Behind a 0.05 mm sensor film wrapped round an artificial fingertip, a backing has to take the pull with which the film is drawn tight. The film is 20 mm wide. Its outer face lies at 7.95 mm radius round the finger, and its two flat tails run to 29.9 mm from the finger's axis, along both faces of a 0.8 mm board. There, 1 mm pins pass through everything at 10.9 and 28.3 mm, and spring clips press from outside. Opposite the board, the film covers a 10 × 10 mm field of touch points 1 mm apart, and a fingertip or probe must be able to press any one of them alone. 100 are needed a year, for dry indoor use.

The backing should be stiff along the band and absent where touch is sensed. Plain polyester 0.25 mm thick, five times the film's own thickness, is cut by laser, bent hot over a form and only then glued on the film's outer face. Where the band turns into each tail, the backing's outer face has a radius of only 0.8 mm. Were the two glued flat and bent together, the film's inner face, which carries its copper, would stretch there by about 0.15 / 0.95 = 16 %, enough to crack the copper.

It follows the whole band and both tails at the same 20 mm width. The clips therefore press on the backing, and the pull runs through it from one tail to the other. Holes of 1.05 mm match those in the film and take the board's pins.

Over the sensors I leave a 12 × 12 mm window. It clears the 10 mm field by 1 mm on every side, so a probe with a tip up to 1 mm wide presses any one point, even an outermost, through the thin film alone. A fingertip can't: it lies on some 10 mm at once, presses many points together and near the field's edge rests on the backing too. That part of the need is missed, and no backing can mend it with points 1 mm apart; single points must be pressed with the probe. Beside the window two strips, each 4 mm wide, remain to carry the pull past it.

CAD program (FreeCAD, mm):

```python
"""Patch stiffener."""

import math
import FreeCAD as App
import Part
from FreeCAD import Vector

PATCH_WIDE = 20
PATCH_T = 0.3
PATCH_R = 7.9
PATCH_TAIL, PATCH_BEND, PATCH_FLAT = 21, 0.8, 0.5
FACE_T, WINDOW = 0.05, 12  # of the band's thickness, the film that carries the copper; over the sensors it lies bare in a window of the stiffener
REGISTER_X = (10.9, 28.3)
REGISTER_LEN = 4
REGISTER_HOLE = 1.05
NODE_T = 0.8


def bar(a, b, d):
    """A round bar or hole from point a to point b."""
    a, b = Vector(a), Vector(b)
    return Part.makeCylinder(d / 2, (b - a).Length, a, b - a)


def across(x, z, half, d, y=0):
    return bar((x, y - half, z), (x, y + half, z), d)


def patch_neck():
    """Where the band turns into a tail: the bend's centre, and its angle."""
    y, radial = NODE_T / 2 + PATCH_T + PATCH_BEND, PATCH_R + PATCH_T + PATCH_BEND
    x = math.sqrt(radial ** 2 + PATCH_FLAT ** 2 - y * y)
    return x, y, math.degrees(math.atan2(x, y) - math.atan2(PATCH_FLAT, radial))


def polar(radius, angle):
    return Vector(radius * math.cos(math.radians(angle)), radius * math.sin(math.radians(angle)), 0)


def band(inside, outside):
    """A layer of the band round the fingertip and of its two tails, between two heights over its inner face."""
    x, y, angle = patch_neck()
    sides = []
    for height in (inside, outside):
        ring_r, bend_r = PATCH_R + height, PATCH_BEND + PATCH_T - height
        ends = polar(ring_r, 90 - angle), polar(ring_r, angle - 90)
        ring = Part.Arc(ends[0], Vector(-ring_r, 0, 0), ends[1]).toShape()
        tails = []
        for way, end in ((1, ends[0]), (-1, ends[1])):
            centre = Vector(x, way * y, 0)
            start, middle, stop = [centre + polar(bend_r, -way * (90 + turn)) for turn in (0, angle / 2, angle)]
            tails.append([
                Part.LineSegment(end, stop).toShape(),
                Part.Arc(stop, middle, start).toShape(),
                Part.LineSegment(start, Vector(x + PATCH_TAIL, way * (y - bend_r), 0)).toShape(),
            ])
        sides.append(tails[0][::-1] + [ring] + tails[1])
    tips = []
    for way in (1, -1):
        a, b = [Vector(x + PATCH_TAIL, way * (NODE_T / 2 + height), 0) for height in (inside, outside)]
        tips.append(Part.LineSegment(a, b).toShape())
    profile = Part.Face(Part.Wire(sides[0] + [tips[1]] + sides[1][::-1] + [tips[0]]))
    profile.translate(Vector(0, 0, -PATCH_WIDE / 2))
    layer = profile.extrude(Vector(0, 0, PATCH_WIDE))
    return layer.cut([across(at, 0, REGISTER_LEN, REGISTER_HOLE) for at in REGISTER_X])


def make_patch_stiffener():
    """Backs the sensor film and takes the band's pull; its window lets a narrow probe reach one sensor alone."""
    window = patch_layer(PATCH_R - 1, 2, WINDOW, WINDOW)
    window.Placement = layer_place(-WINDOW / 2)
    return band(FACE_T, PATCH_T).cut(window)


def patch_layer(radius, thick, length, wide):
    """A curved block from that radius outward, over so much of the band's length; it cuts the window."""
    profile = Part.Face(Part.makePolygon([
        Vector(radius, 0, -wide / 2),
        Vector(radius + thick, 0, -wide / 2),
        Vector(radius + thick, 0, wide / 2),
        Vector(radius, 0, wide / 2),
        Vector(radius, 0, -wide / 2),
    ]))
    return profile.revolve(Vector(0, 0, 0), Vector(0, 0, 1), math.degrees(length / PATCH_R))


def layer_place(start):
    return App.Placement(Vector(0, 0, 0), App.Rotation(Vector(0, 0, 1), 180 + math.degrees(start / PATCH_R)))


result = make_patch_stiffener()
Part.show(result)
```
